- A lid for the plastic box that protects a seed spreader's control board, under a drone.
- Datum: the middle of the box.
- The box's rim is level, 152 x 64 mm, with 8 mm corners.
- Four screw posts, 5.6 mm across, stand at (±38, ±35), outside the long sides of the rim. They end 2 mm above it and take 2.9 mm tapping screws.
- A foam seal, 5 mm wide, lies on the rim. It pushes up with roughly 40 kPa.
- Seed dust, mud and hosing down.
- Opened only to change the board.
- 1,500 a year.

The screws sit near the middle of the long sides, so each end of the lid reaches 38 mm past them and has to hold the foam down by its own stiffness. The foam lifts each end with about 26 N. On 2 mm 6061-T6 sheet, 64 mm wide, that lifts the tip by about 0.3 mm, with the bending between the screws included; a foam seal can follow that. A moulded lid of that thickness would be many times softer.

The outline follows the rim, then widens to 80 mm between the screws. This puts 5 mm of metal outside each hole's centre and keeps every screw outside the seal, so no hole leads into the box.

The sheet lands on the posts, which set the seal's gap. The 3.4 mm holes leave play for the tapping screws.

Flat sheet with four holes is laser-cut without a tool, tumbled so that no edge cuts the foam, and anodised.

The model, in build123d:

```python
"""Driver lid."""

import math
from build123d import *

UP, DOWN = (0, 0, 1), (0, 0, -1)
SIDES = (1, -1)
CUT = Mode.SUBTRACT
CLEAR = {3: 3.4, 4: 4.5, 5: 5.5, 6: 6.6}  # ISO 273 clearance holes
DRAFT = 1


def pair(x, y):
    return [(s * x, y) for s in SIDES]


def corners(x, y):
    return pair(x, y) + pair(x, -y)


def both_halves(right):
    return right + [(-x, y) for x, y in reversed(right)]


PLATE_T = 2
BOX_SIZE = (146, 58)
BOX_RIM = 3
BOX_SCREWS = corners(38, 35)


def lean(height, draft=DRAFT):
    return abs(height) * math.tan(math.radians(draft))


def rod(at, along, d, length, draft):
    """A cylinder from a point along a direction; with draft it narrows as it goes."""
    plane = Plane(Vector(at), z_dir=Vector(along))
    return Solid.make_cone(d / 2, d / 2 - lean(length, draft), length, plane) if draft else Solid.make_cylinder(d / 2, length, plane)


def posts(spots, d, z0, z1, draft=0, mode=Mode.ADD):
    """Upright bosses, or holes, d across at z0."""
    add([rod((x, y, z0), UP if z1 > z0 else DOWN, d, abs(z1 - z0), draft) for x, y in spots], mode=mode)


def outline(points, r=0, plane=Plane.XY):
    with BuildSketch(plane) as sketch:
        with BuildLine():
            Polyline(*points, close=True)
        make_face()
        if r:
            fillet(sketch.vertices(), r)
    return sketch.sketch


BOX_FLANGE = tuple(size + 2 * BOX_RIM for size in BOX_SIZE)

(x, y), (u, v) = (size / 2 for size in BOX_FLANGE), BOX_SCREWS[0]
with BuildPart() as lid:
    extrude(outline(both_halves([(u + 3, -v - 5), (u + 11, -y), (x, -y), (x, y), (u + 11, y), (u + 3, v + 5)]), 5 + BOX_RIM), PLATE_T, dir=UP)
    posts(BOX_SCREWS, CLEAR[3], 0, PLATE_T, mode=CUT)

result = lid.part
```
